Cables run down through the hollow waist gear of a robot. We need a part that keeps them off the gear and keeps grease away from them. It is fixed to the cast aluminium turret and turns with it, ±180 degrees at up to 165 deg/s.

Depths are from the turret's top face. There is a recess 72.5 mm across and 2 deep, then a 68 mm bore down to 9.5. From 10 down, a gear and sleeve with a 54 mm bore spin round the part at about 900 rpm. A rubber lip seal for a 50 mm shaft sits between 137.5 and 145.5, in the standing part. A fixed ledge follows at 146.

A rubber insert, 12 thick and made for a 44 mm bore, closes the top. It spreads the leads over 34 mm. The part goes in from above, after the seal. Yearly need: 400.

The seal sets the outside at 50 mm and asks for a hard, smooth track. C45 can be hardened just there and ground, so the part is turned from thick tube. Inside the 54 mm gear bore it leaves 2 mm all round.

The bore is 40 mm. That clears the spread leads by 3 mm a side, and leaves a 2 mm shoulder under the rubber insert, whose 44 mm seat is cut 12 deep from the top.

At the top a 68.08 mm head, 6 long, is pressed into the turret's bore. The 0.08 mm of interference both holds the tube and shuts in the grease. The head ends 8 mm below the top face, 2 mm short of the spinning gear. A 72 mm flange, 3 thick, stops the press at the right depth.

The lower end lies at 145, so it covers the lip and stays 1 mm off the ledge. Its outer chamfer has to open the lip as the tube comes down on it from the grease side. So it is 3 mm long at 30 degrees to the axis, which brings the end down to 46.5 mm, with its edges rounded to 0.5 mm and polished. A plain chamfer of 1.5 mm at 45 degrees would be 15 degrees too steep and leave the end 0.5 mm too wide, and could fold or cut the lip. The full 50 mm begins at 142, some 2 mm below the line on which the lip runs.

The part in build123d (millimetres):

```python
"""Guard tube. z = 0 is its lower end, 145 below the turret's top face, and z points up.

PAD_TOP (that face), TUBE_Z and TUBE_TOP are heights above the robot's foot.
"""

import math
from collections import namedtuple
from build123d import *

Bore = namedtuple("Bore", "on d depth fit lead", defaults=(False, 0.8))


def top(z, x=0, y=0):
    return Plane((x, y, z), (1, 0, 0), (0, 0, 1))


def under(z, x=0, y=0):
    return Plane((x, y, z), (1, 0, 0), (0, 0, -1))


def polar(r, degrees):
    return r * math.cos(math.radians(degrees)), r * math.sin(math.radians(degrees))


def circle_of(count, d, first=0):
    return [polar(d / 2, first + 360 * k / count) for k in range(count)]


SLIDE = 0.015
Cycloid = namedtuple("Cycloid", "ratio od flange pilot spigot core out_d out_z bore case_at case_m sink out_at out_m out_depth")
J1_UNIT = Cycloid(32.54, 225, 52, 182, 8, 160, 190, 61, 64.1, circle_of(8, 208), 8, 0, circle_of(9, 125), 10, 21)
GEAR_BEARING = (60, 78, 10)
J1_SEAL = (50, 72, 8)
PEDESTAL_H = 245
TURRET_Z = PEDESTAL_H + J1_UNIT.out_z
PAD_TOP = 385
CHAMBER_D, CHAMBER_TOP, GEAR_FLOAT = 178, 365, 0.5  # the room round the waist gear, and the play over its bearing
J1_BORES = [Bore(under(TURRET_Z), J1_UNIT.pilot, J1_UNIT.spigot + 2, True), Bore(under(TURRET_Z + J1_UNIT.spigot + 2), CHAMBER_D, CHAMBER_TOP - TURRET_Z - J1_UNIT.spigot - 2, lead=0),
            Bore(under(CHAMBER_TOP), GEAR_BEARING[1] + SLIDE, GEAR_BEARING[2] + GEAR_FLOAT, True)]
TUBE_RECESS = Bore(top(PAD_TOP), 72.5, 2, lead=0)
TUBE_SEAT = Bore(top(PAD_TOP - TUBE_RECESS.depth), 68, PAD_TOP - TUBE_RECESS.depth - CHAMBER_TOP - J1_BORES[2].depth, True, 0.5)  # the tube's head is pressed in here
TUBE_FLANGE_D, TUBE_HEAD, TUBE_STEP = 72, 6, (56, 1)  # a shallow step in its top
TUBE_D, TUBE_BORE, TUBE_Z, TUBE_TOP, TUBE_PRESS = J1_SEAL[0], 40, 240, 386, 0.08  # the guard tube hangs from the turret, and turns with it
STAR_SEAT_D = 44
STAR_T = 12


def rounded(points):
    """For each corner (u, v), (u, v, radius) or (u, v, -chamfer), the points that take its place."""
    tips = [Vector(p[0], p[1]) for p in points]
    runs = []
    for k, tip in enumerate(tips):
        size = points[k][2] if len(points[k]) > 2 else 0
        a, b = (tips[k - 1] - tip).normalized(), (tips[(k + 1) % len(tips)] - tip).normalized()
        half = math.acos(max(-1, min(1, a.dot(b)))) / 2
        if size > 0:
            leg, middle = size / math.tan(half), (a + b).normalized() * (size / math.sin(half) - size)
            runs.append((tip + a * leg, tip + middle, tip + b * leg))
        elif size:
            runs += [(tip - a * size,), (tip - b * size,)]
        elif half < math.pi / 2 - 1e-6:
            runs.append((tip,))
    return runs


def outline(points):
    runs, edges = rounded(points), []
    for run, following in zip(runs, runs[1:] + runs[:1]):
        if len(run) == 3:
            edges.append(Edge.make_three_point_arc(*run))
        if (following[0] - run[-1]).length > 1e-6:
            edges.append(Edge.make_line(run[-1], following[0]))
    face = Face(Wire(edges))
    return face if face.normal_at().Z > 0 else -face


def spun(profile, on=Plane.XY, mode=Mode.ADD):
    """Revolves corners (r, z) or (r, z, radius) about the plane's normal."""
    return revolve(on.location * Plane.XZ.location * outline(profile), Axis(on.origin, on.z_dir), mode=mode)


TUBE_L, TUBE_HEAD_R, TUBE_SHOULDER = TUBE_TOP - TUBE_Z, (TUBE_SEAT.d + TUBE_PRESS) / 2, PAD_TOP - TUBE_RECESS.depth - TUBE_Z
TUBE_NECK = TUBE_SHOULDER - TUBE_HEAD
TUBE_NOSE, TUBE_NOSE_ANGLE, TUBE_NOSE_EDGE = 3, 30, 0.5  # the polished chamfer that opens the seal's lip: length, degrees to the axis, radius of its edges
TUBE_NOSE_R = TUBE_D / 2 - TUBE_NOSE * math.tan(math.radians(TUBE_NOSE_ANGLE))
GUARD_TUBE = [(TUBE_BORE / 2, 0, -1.5), (TUBE_NOSE_R, 0, TUBE_NOSE_EDGE), (TUBE_D / 2, TUBE_NOSE, TUBE_NOSE_EDGE), (TUBE_D / 2, TUBE_NECK), (TUBE_HEAD_R, TUBE_NECK, -0.5), (TUBE_HEAD_R, TUBE_SHOULDER), (TUBE_FLANGE_D / 2, TUBE_SHOULDER),
              (TUBE_FLANGE_D / 2, TUBE_L, -0.5), (TUBE_STEP[0] / 2, TUBE_L), (TUBE_STEP[0] / 2, TUBE_L - TUBE_STEP[1]), (STAR_SEAT_D / 2, TUBE_L - TUBE_STEP[1], -1),
              (STAR_SEAT_D / 2, TUBE_L - STAR_T), (TUBE_BORE / 2, TUBE_L - STAR_T)]

with BuildPart() as part:
    spun(GUARD_TUBE)

result = part.part
```
